- Fixed plate on top of a turret's bearing housing; it carries what drives, stops and surrounds the turret.
- Datum: turret axis on the housing's top face; y back, mm.
- Housing: 60 across, four M3 threads on a 26.75 radius at 45°, 135°, 225° and 315°. A 47 mm bearing ends flush with its top and must be kept in; its 32 inner ring turns.
- Skirt round it, inner radius 72.4: three M3 screws at radius 66, at 0°, 120° and 240°. At the back it arches over belt and plate; 3 above the datum the arch is 64 wide, and it widens downward.
- Motor, 26 across, hangs through at (0, 100.5) and needs 3 of travel along y. Its carrier's M4 screws sit at (±22, 100.5), and can be reached only from above.
- Belt pull: 70 N toward the axis, 11 above the plate.
- Home pin, 3 mm, at (0, 46); M4 stop screw at (0, 63).
- 600 a year.

Everything here sits on one level, so a flat laser-cut plate does it all. I use 3.04 mm 5052-H32, and drill and tap the small holes afterwards.

The centre hole is 41 mm. It overlaps the bearing's outer ring by 3 mm all round and keeps it in, yet clears the turning inner ring. A 66 mm disc covers the housing, and three 16 mm arms reach the skirt's screws, ending 0.9 mm inside its wall.

A tail 60 mm wide runs back to the motor, through the skirt's arch with about 2 mm to spare at each side. Its slot, 27 × 30 mm, lets the motor slide 3 mm to tension the belt. Nuts pressed into two 5.4 mm holes take the carrier's screws, so no spanner is needed underneath.

The belt pulls 12.5 mm above the middle of the plate's thickness, which makes 70 × 12.5 = 875 N mm. Across the slot and nut holes 22 mm of plate remains, which gives about 26 MPa.

The part in build123d (millimetres):

```python
"""Bridge."""

from functools import cache
from math import cos, radians, sin
from build123d import *

UP = (0, 0, 1)
HANGING = (Align.CENTER, Align.CENTER, Align.MAX)
CLEAR = {2.5: 2.9, 3: 3.4, 4: 4.5, 5: 5.5}
CLINCH = {3: (4.2, 6.3, 1.5), 4: (5.4, 7.9, 2)}  # self-clinching nuts: hole, body, height


def polar(r, angle):
    return (r * cos(radians(angle)), r * sin(radians(angle)))


def ring_of(r, *angles):
    return [polar(r, a) for a in angles]


def at_z(spots, z):
    return [(x, y, z) for x, y in spots]


lead_in, press = 0.4, 0.02  # holes for dowels and bearings are so much under size
chassis_t = 3.04
turret_motor_y = 100.5
motor_d = 26
motor_slide = 3  # to tension the belt
motor_posts = [(0, -22), (0, 22)]
housing_land_d = 41
bridge_screws = ring_of(26.75, 45, 135, 225, 315)
bridge_hub_r, bridge_tail, bridge_arm, bridge_reach = 33, (60, 121), 16, 71.5
skirt_angles = (0, 120, 240)  # one arm for each of the skirt's screws
skirt_screws = ring_of(66, *skirt_angles)
stop_r = 63
home_r = 46
turret_motor_posts = [(y, turret_motor_y + x) for x, y in motor_posts]


def seat(point, way=UP):
    """A place on a face that looks that way."""
    return Location(Plane(point, z_dir=way))


def holes(points, way, d, depth):
    with Locations(*[seat(p, way) for p in points]):
        Cylinder(d / 2, depth, align=HANGING, mode=Mode.SUBTRACT)


def lead_ins(points, way, d):
    with Locations(*[seat(p, way) for p in points]):
        Cone(d / 2, d / 2 + 2 * lead_in, 2 * lead_in, mode=Mode.SUBTRACT)


def fitted(points, way, d, depth):
    """Holes for pins, bushes and bearings, with a lead-in."""
    holes(points, way, d, depth)
    lead_ins(points, way, d)


def outline(points, plane=Plane.XY):
    """A closed outline; a third number rounds that corner."""
    with BuildSketch(plane) as sketch:
        corners = [p[:2] for p in points]
        area = sum(a[0] * b[1] - a[1] * b[0] for a, b in zip(corners, corners[1:] + corners[:1]))
        Polygon(*(corners if area > 0 else corners[::-1]), align=None)
        for x, y, *r in points:
            if r:
                fillet(sketch.vertices().sort_by_distance((x, y, 0))[0], r[0])
    return sketch.sketch


def symmetric(half):
    """The right half of an outline, and its mirror image."""
    return half + [(-x, *rest) for x, *rest in reversed(half)]


def through(spots, d, t):
    holes(at_z(spots, t), UP, d, t)


def slots(spots, size, angle=0):
    with BuildSketch() as sketch:
        with Locations(*spots):
            SlotOverall(*size, rotation=angle)
    return sketch.sketch


@cache
def make_bridge():
    """Lies on the turret's housing, and carries the turret's motor, the skirt, the stop and the home pin."""
    with BuildPart() as bridge:
        with BuildSketch() as plan:
            Circle(bridge_hub_r)
            add(outline(symmetric([(bridge_tail[0] / 2, 0), (bridge_tail[0] / 2, bridge_tail[1], 8)])))
            with PolarLocations(bridge_reach / 2, len(skirt_angles), skirt_angles[0]):
                SlotOverall(bridge_reach, bridge_arm)
        extrude(amount=chassis_t)
        through([(0, 0)], housing_land_d, chassis_t)
        through(bridge_screws, CLEAR[3], chassis_t)
        through(skirt_screws, 3, chassis_t)
        fitted([(0, home_r, chassis_t)], UP, 3 - press, chassis_t)
        through([(0, stop_r)], CLEAR[4], chassis_t)
        extrude(slots([(0, turret_motor_y)], (motor_d + 1 + motor_slide, motor_d + 1), 90), chassis_t, mode=Mode.SUBTRACT)
        through(turret_motor_posts, CLINCH[4][0], chassis_t)
    return bridge.part


result = make_bridge()
```
